- Middle of a 42 mm square servo motor's housing: joins flange and rear bracket 54 mm apart, holds the stator, carries heat and earth.
- Datum: front end face and shaft axis.
- Stator: Ø38.08 ±0.02, 34 long, starting at 9; 0.95 N·m, case at 97 °C. A 1.5 mm pin on top, at 42, sets its angle.
- Spigots 3.2 deep: Ø36.96 front, Ø38.96 rear; their O-rings measure 37.5 and 39.5 outside and lie 1 to 2.3 from the end faces.
- Behind the stator, live parts reach radius 17.9, and on the board tab they run out through the top; keep 1.5 away.
- Four M2.5 tie screws at radius 21.8, first at 32.5°.
- Mounting screw heads, Ø5.5, stand on the diagonals at radius 24.
- On top: a cable hood's flat seal; a board tab 10 wide, 1 thick, at 48.2, tilted in; M2.5 screws at 42.7, ±8.2 across, and for earth at 50.1, 8.8 across.
- 50,000 a year.

The section is the same all along, so I extrude it in 6063-T6 and saw it. It is anodised before machining; end faces and threads stay bare for the earth path.

Corners recessed to 14 mm from the centre lines clear the screw heads by 0.2 mm. Four 2.9 mm tunnels take the tie screws.

The bore steps from 37 to 38 and 39 mm. The stator enters from the rear and stops on the first step. Its 0.08 mm interference, at least 0.035 mm if the bore is held to H7, outlasts the 0.033 mm that aluminium grows more than iron when hot. That can leave as little as 0.002 mm, but the pin alone would bear the torque, 50 N at its radius. The 39 mm bore keeps 1.6 mm from live parts. Both mouths open at 20° to 37.7 and 39.7 mm, wider than the free O-rings.

The price is a wall of only 0.5 mm between rear mouth and tunnels.

The top is plain for the seal, with an 11.4 × 5.4 mm window through which the tab can tilt. The tab's faces end up 2 mm or more from the window's edges; at its sides the gap is 0.7 mm, so its copper must stay 0.8 mm inside the tab's edges. The two flanks have fine ribs, 0.2 mm deep.

The part in CadQuery (millimetres):

```python
"""Frame; z runs from its front end face to the rear, +y is up, and +x is to the right as seen from the rear. Its end faces are bare: the tie screws clamp flange and bracket on them, and so bond both to the earth tag."""

import math
import cadquery as cq

SIDE = 42
ARM = 14  # centre line to the wall of a corner recess, which takes an M3 socket head
RECESS_R = 3
ARM_R = 1.2
TIE_R, TIE_ANGLE = 21.8, 32.5
TIE_HOLE = 2.9
FLANGE_T = 7
PAD_T = 1
GROOVE_LAND = 1
RING_LEAD = 20  # degrees; each mouth is wider than the O-ring that enters it, and its cone is as long as the land behind the groove
FRAME_AT, FRAME_L = FLANGE_T + PAD_T, 54
RIB_PITCH, RIB_GROOVES = 0.6, 43
RIB_DEPTH = 0.2  # round-crested ribs with a sharp groove between them, from the extrusion die
FRONT_BORE, STATOR_D, REAR_BORE = 37, 38, 39  # the rear bore keeps 1.6 from the live pins and their lands
WINDOW_AT, WINDOW_W, WINDOW_L, WINDOW_R = 56.4, 11.4, 5.4, 1.7
EARTH_X, EARTH_AT = 8.8, 58.1
DOWEL_AT = 50
DOWEL_D = 1.5
STACK_AT, STACK_L = 17, 34
HOOD_AT = 39.3
HOOD_SCREW_X, HOOD_SCREW_Y = 8.2, 11.4


def polar(r, angle):
    return r * math.cos(math.radians(angle)), r * math.sin(math.radians(angle))


def tan(angle):
    return math.tan(math.radians(angle))


def around(r, first, count):
    return [polar(r, first + 360 * k / count) for k in range(count)]


TIES = around(TIE_R, TIE_ANGLE, 4)
HOOD_SCREWS = [(side * HOOD_SCREW_X, HOOD_SCREW_Y) for side in (-1, 1)]


def cross(length):
    """The housing's section: a square whose corners are recessed for the mounting screws."""
    half = SIDE / 2
    body = cq.Workplane("XY").rect(SIDE, 2 * ARM).extrude(length)
    body = body.union(cq.Workplane("XY").rect(2 * ARM, SIDE).extrude(length))
    body = body.edges("|Z").filter(lambda e: max(abs(e.Center().x), abs(e.Center().y)) > half - 0.01).fillet(ARM_R)
    return body.edges("|Z").filter(lambda e: max(abs(e.Center().x), abs(e.Center().y)) < ARM + 0.01).fillet(RECESS_R)


def flutes(length):
    """The grooves of one ribbed side, cut from x = 0 inwards."""
    roots = [(-RIB_DEPTH, (k - (RIB_GROOVES - 1) / 2) * RIB_PITCH) for k in range(RIB_GROOVES)]
    end = RIB_GROOVES * RIB_PITCH / 2
    crest_r = ((RIB_PITCH / 2) ** 2 + RIB_DEPTH**2) / (2 * RIB_DEPTH)
    crest_angle = math.degrees(math.atan2(RIB_PITCH / 2, crest_r - RIB_DEPTH))
    dx, dy = polar(crest_r, crest_angle / 2)  # halfway along the half crest at either end

    profile = cq.Workplane("XY").moveTo(0, -end).threePointArc((dx - crest_r, dy - end), roots[0])
    for low, high in zip(roots, roots[1:]):
        profile = profile.threePointArc((0, low[1] + RIB_PITCH / 2), high)
    profile = profile.threePointArc((dx - crest_r, end - dy), (0, end))
    return profile.lineTo(1, end).lineTo(1, -end).close().extrude(length)


def frame_bore():
    """(radius, z) corners from the front mouth to the rear one; the stator stops on the shoulder."""
    front, seat, rear, shoulder, flare = FRONT_BORE / 2, STATOR_D / 2, REAR_BORE / 2, STACK_AT - FRAME_AT, GROOVE_LAND * tan(RING_LEAD)
    return [(front + flare, 0), (front, GROOVE_LAND), (front, shoulder), (seat, shoulder), (seat, shoulder + STACK_L), (rear, shoulder + STACK_L + (rear - seat) / tan(30)),
            (rear, FRAME_L - GROOVE_LAND), (rear + flare, FRAME_L)]


FRAME_TAPS = [(x, HOOD_AT + y - FRAME_AT) for x, y in HOOD_SCREWS] + [(EARTH_X, EARTH_AT - FRAME_AT)]  # x, z of the M2.5 threads

# the extruded section: ribbed sides, a plain top for the hood's seal, and four tunnels for the tie screws
side_flutes = flutes(FRAME_L).translate((SIDE / 2, 0, 0))
frame = (
    cross(FRAME_L)
    .cut(side_flutes)
    .cut(side_flutes.rotate((0, 0, 0), (0, 0, 1), 180))
    .cut(cq.Workplane("XY").pushPoints(TIES).circle(TIE_HOLE / 2).extrude(FRAME_L))
)

bore = cq.Workplane("XZ").polyline([(0, 0), *frame_bore(), (0, FRAME_L)]).close().revolve(360, (0, 0), (0, 1))
frame = frame.cut(bore)

# window for the ring board's tab, threads and the stator pin's hole under the hood
top = cq.Workplane("XZ", origin=(0, SIDE / 2, 0))
window = top.center(0, WINDOW_AT - FRAME_AT).rect(WINDOW_W, WINDOW_L).extrude(SIDE / 4).edges("|Y").fillet(WINDOW_R)
taps = cq.Workplane("XZ", origin=(0, SIDE / 2, 0)).pushPoints(FRAME_TAPS).circle(2.5 / 2).extrude(SIDE / 4)
dowel = cq.Workplane("XZ", origin=(0, SIDE / 2, 0)).moveTo(0, DOWEL_AT - FRAME_AT).circle(DOWEL_D / 2).extrude(SIDE / 4)

result = frame.cut(window).cut(taps).cut(dowel)
```
